- Plate between the motor and the gears of a small servo. It sets the gear centres: motor x -4.35, gear pin x 0.65, output x 6 (all y 0).
- Datum: its top face z 0, mm.
- Motor below: front face z -1.2, pilot 4 x 0.7, flats 8 apart facing ±x.
- Gear pin 1 x 12, foot at z -1.2.
- Bronze bush 4.03 x 2, top at z 0; 67 N sideways, plus axial push.
- Sensor below: face z -3, pilot 3 x 0.7, 1.4 screw at (2.8, 2.6), hole 1.22 at (2.8, -2.6).
- First gear: 8.4 across, underside z 0.2, on the pin.
- Second gear: on the output axis, underside z 1.3, ring groove radius 2 to 3 and 0.3 deep. It needs holding before its shaft arrives.
- Top case: 21 x 10 inside, bosses R1.55 at (±10.1, ±4.6), to be lined up. Its ribs, 0.9 thick at x -4.5 and 3.3, hold the plate down beyond y ±4.1.
- Middle case: the plate lies in its rebate, 21.2 x 10.2 round the same bosses, floor z -1.2. The hollow below is 19.4 x 8 with R3 corners, and 9.1 wide round the sensor.
- Damp air; 30,000 a year.

Three axes depend on this one part, so it is moulded in PBT-GF30, which keeps its size in damp air.

The plate is 1.2 thick. The pin is pressed into a 0.99 seat, and the motor's wider key, 0.8 deep, closes that seat below. A second key, 3 long, guides the other flat.

A boss 6 across runs down to z -3. It holds the bush on a ledge 1 thick and centres the sensor's pilot in a 3.02 hole. Two posts beside it give the sensor a screw pilot and a 1.2 peg.

On top, a pad 0.2 high carries the first gear. A collar of radius 2.1 to 2.9, up to z 1.6, enters the second gear's groove and holds that gear in place. It is cut away where the first wheel turns.

Lips 0.8 high line up the top case with 0.01 a side. The sprue's foot stays at x -8, clear of the gears.

The part in CadQuery (millimetres):

```python
"""Gear deck. Its top face is z = 0."""

import math
import cadquery as cq

LENGTH = 23
WIDTH = 12
WALL = 1
LEAD_IN = 0.3
ROOM_L, ROOM_W = LENGTH - 2 * WALL, WIDTH - 2 * WALL
LIP_H, LIP_T, LIP_PLAY = 0.8, 0.8, 0.01  # the deck's lips are snug in the top case, and so line up the seats of both
SCREW_X, SCREW_Y = 10.1, 4.6
PILOT_D = 1.2
BOSS_R = 1.55
SCREWS = [(i * SCREW_X, j * SCREW_Y) for i in (1, -1) for j in (1, -1)]
MODULE_1, PINION_1_COUNT, WHEEL_1_COUNT = 0.2, 9, 41
WHEEL_1_TIP_D = 8.4
OUTPUT_X, CENTRES = 6, 5.35
PIN_X = OUTPUT_X - CENTRES
MOTOR_X = PIN_X - MODULE_1 * (PINION_1_COUNT + WHEEL_1_COUNT) / 2
PIN_D = 1
PIN_PRESS = 0.01
BORE_LEAD = 0.1
WHEEL_1_B = 0.8
THRUST_D, THRUST_H = 2.6, 0.2  # the deck's pad under the first gear
END_FLOAT, WHEEL_GAP = 0.1, 0.2
GEAR_1_Z = THRUST_H
GEAR_2_Z = GEAR_1_Z + WHEEL_1_B + END_FLOAT + WHEEL_GAP
SOFT_R = 0.2
GUIDE_D = 4
GUIDE_L = 2
DECK_T, DECK_PLAY, DECK_CORNER_R = 1.2, 0.1, 1.1
DECK_LIPS = [(-6.5, 2.4), (6, 3.4)]  # middle and length of the lips on each side
END_LIP_L, KEY_T, KEY_L, KEY_H, KEY_PLAY = 3.6, 1, 5, 0.8, 0.2
OUTER_KEY_L = 3  # stands between the round corners of the middle case's hollow
PILOT_PLAY = 0.02  # the pilots of motor and potentiometer
GUIDE_BOSS_D, GUIDE_FLOOR = 6, 1
CRADLE_BORE = 4.2
CRADLE_D = 5.8
CRADLE_DEPTH = 0.3
SPRUE_X, SPRUE_D, SPRUE_DRAFT, SPRUE_H = -8, 1.6, 2, GEAR_2_Z + CRADLE_DEPTH  # the foot of the sprue stays on the top face, where nothing comes near it
POT_POST_D, PEG_D, PEG_H = 2.9, 1.2, 1.4  # the potentiometer's seat; both posts run into the bush's boss
MOTOR_FLATS = 8
NOSE_D = 4
POT_PILOT_D = 3
POT_FIX_X = -3.2
POT_FIX_Y = 2.6
POT_DROP = GUIDE_L + GUIDE_FLOOR


def lean(height, degrees):
    """How far a drafted wall leans over a height."""
    return height * math.tan(math.radians(degrees))


def deck_outline(grow):
    """The room in the case, less the four screw bosses, grown by so much a side."""
    return (
        cq.Sketch()
        .rect(ROOM_L + 2 * grow, ROOM_W + 2 * grow)
        .push(SCREWS)
        .circle(BOSS_R + DECK_PLAY - grow, mode="s")
        .reset()
        .clean()
        .vertices()
        .fillet(DECK_CORNER_R + grow)
        .reset()
    )


lip_x, lip_y = (ROOM_L - LIP_T) / 2 - LIP_PLAY, (ROOM_W - LIP_T) / 2 - LIP_PLAY
screw, peg = (OUTPUT_X + POT_FIX_X, POT_FIX_Y), (OUTPUT_X + POT_FIX_X, -POT_FIX_Y)

cradle = (
    cq.Workplane("XY", origin=(OUTPUT_X, 0, 0))
    .circle(CRADLE_D / 2)
    .circle(CRADLE_BORE / 2)
    .extrude(GEAR_2_Z + CRADLE_DEPTH)
    .cut(
        cq.Workplane("XY", origin=(PIN_X, 0, 0))
        .circle(WHEEL_1_TIP_D / 2 + WHEEL_GAP)
        .extrude(GEAR_2_Z + CRADLE_DEPTH)
    )
    .faces(">Z")
    .edges()
    .chamfer(BORE_LEAD)
)

deck = cq.Workplane("XY").placeSketch(deck_outline(0)).extrude(-DECK_T)

# Lips that locate the top case
for x, length in DECK_LIPS:
    deck = deck.union(
        cq.Workplane("XY").pushPoints([(x, lip_y), (x, -lip_y)]).rect(length, LIP_T).extrude(LIP_H)
    )
deck = deck.union(
    cq.Workplane("XY").pushPoints([(lip_x, 0), (-lip_x, 0)]).rect(LIP_T, END_LIP_L).extrude(LIP_H)
)
deck = (
    deck.faces(">Z")
    .edges()
    .filter(lambda e: abs(e.Center().x) > lip_x + 0.1 or abs(e.Center().y) > lip_y + 0.1)
    .chamfer(LEAD_IN)
)

# Keys on both flats of the motor; the wider one is the floor of the pin's seat
flat = (MOTOR_FLATS + KEY_PLAY) / 2
deck = deck.union(
    cq.Workplane("XY", origin=(0, 0, -DECK_T))
    .moveTo(MOTOR_X - flat - KEY_T / 2, 0)
    .rect(KEY_T, OUTER_KEY_L)
    .moveTo(PIN_X, 0)
    .rect(2 * (PIN_X - MOTOR_X - flat), KEY_L)
    .extrude(-KEY_H)
)

# Thrust faces of the first and second gears
deck = deck.union(
    cq.Workplane("XY", origin=(PIN_X, 0, 0)).circle(THRUST_D / 2).extrude(THRUST_H)
).union(cradle)

# Foot of the sprue, cut off level with the collar
deck = deck.union(
    cq.Workplane(
        obj=cq.Solid.makeCone(
            SPRUE_D / 2 + lean(SPRUE_H, SPRUE_DRAFT), SPRUE_D / 2, SPRUE_H, cq.Vector(SPRUE_X, 0, 0)
        )
    )
)

# The guide bush's boss and two posts carry the potentiometer
for place, d in (((OUTPUT_X, 0), GUIDE_BOSS_D), (screw, POT_POST_D), (peg, POT_POST_D)):
    deck = deck.union(
        cq.Workplane("XY", origin=(*place, -DECK_T)).circle(d / 2).extrude(DECK_T - POT_DROP)
    )
deck = (
    deck.union(cq.Workplane("XY", origin=(*peg, -POT_DROP)).circle(PEG_D / 2).extrude(-PEG_H))
    .faces("<Z")
    .edges()
    .chamfer(SOFT_R)
)

# Seats from above: gear pin and guide bush
deck = (
    deck.copyWorkplane(cq.Workplane("XY", origin=(0, 0, THRUST_H)))
    .pushPoints([(PIN_X, 0)])
    .cskHole(PIN_D - PIN_PRESS, PIN_D + 2 * BORE_LEAD, 60, depth=THRUST_H + DECK_T)
)
deck = deck.cut(
    cq.Workplane("XY", origin=(OUTPUT_X, 0, 0)).circle(GUIDE_D / 2).extrude(-GUIDE_L)
).cut(
    cq.Workplane(
        obj=cq.Solid.makeCone(GUIDE_D / 2, CRADLE_BORE / 2, SOFT_R, cq.Vector(OUTPUT_X, 0, -SOFT_R))
    )
)

# Seats from below: the pilots of motor and potentiometer, and the screw's hole
for place, d, depth in (
    ((MOTOR_X, 0), NOSE_D + PILOT_PLAY, DECK_T),
    ((OUTPUT_X, 0), POT_PILOT_D + PILOT_PLAY, POT_DROP),
    (screw, PILOT_D, POT_DROP),
):
    deck = deck.cut(
        cq.Workplane("XY", origin=(*place, -depth)).circle(d / 2).extrude(depth)
    ).cut(
        cq.Workplane(
            obj=cq.Solid.makeCone(d / 2 + SOFT_R, d / 2, LEAD_IN, cq.Vector(*place, -depth))
        )
    )

result = deck
```
